- One of four struts that hold an air cylinder's plate behind a spindle housing, with a belt drive running between them.
- Plate and housing each have a flat-bottomed seat for it, 10.05 mm wide and 2 mm deep. The two floors are 137 mm apart.
- The seats locate the cylinder on the spindle's axis, and the four struts must keep the plate square.
- An M5 screw enters each end by 12.5 mm and is tightened to 4 N m.
- Load: 739 N from the cylinder, pushing or pulling, shared by the four.
- In full view and often wiped; splashes of drink.
- 2,000 a year.

Bright 10 mm bar of 303 fits the seats as it comes, with 0.05 mm of play, so the outside needs only polishing. It stands the splashes without a coating that could upset the fit.

The length is 137 mm. What matters more than the exact figure is that the four in a set are alike, within 0.03 mm, because the difference tilts the plate.

Each end is drilled 18 mm and tapped M5 for 15 mm, which leaves 2.5 mm beyond the screw. At 4 N m a screw pulls about 4 / (0.2 × 0.005) = 4 kN. With the strut's 185 N share of the thrust, the 59 mm² left round the thread sees about 71 MPa. A 0.3 mm chamfer leads each end into its seat.

The part in CadQuery (millimetres):

```python
"""Standoff."""

import math
import cadquery as cq

LEAD_IN = 0.3  # chamfer round the outside of each end
TAP_DRILL = {3: 2.5, 4: 3.3, 5: 4.2, 6: 5, 14: 12.5}
DRILL_POINT = 140
CAGE_L = 133
STANDOFF_D = 10
STANDOFF_SUNK = 2
STANDOFF_L = CAGE_L + 2 * STANDOFF_SUNK  # the four are alike within 0.03
STANDOFF_TAPPED, STANDOFF_DRILLED = 15, 18
CAGE_SCREW = 5


def blind_hole(d, deep, drill, drilled):
    """A tapped or reamed hole that runs down from z = 0, with the drill's hole and point beyond it."""
    point = drill / 2 / math.tan(math.radians(DRILL_POINT / 2))
    return (
        cq.Workplane("XZ")
        .polyline([
            (0, -drilled - point),
            (drill / 2, -drilled),
            (drill / 2, -deep),
            (d / 2, -deep),
            (d / 2, 0),
            (0, 0),
        ])
        .close()
        .revolve(360, (0, 0, 0), (0, 1, 0))
    )


hole = blind_hole(CAGE_SCREW, STANDOFF_TAPPED, TAP_DRILL[CAGE_SCREW], STANDOFF_DRILLED)

standoff = (
    cq.Workplane("XY")
    .circle(STANDOFF_D / 2)
    .extrude(STANDOFF_L)
    .faces("|Z")
    .edges()
    .chamfer(LEAD_IN)
    .cut(hole.rotate((0, 0, 0), (1, 0, 0), 180))
    .cut(hole.translate((0, 0, STANDOFF_L)))
)

result = standoff
```
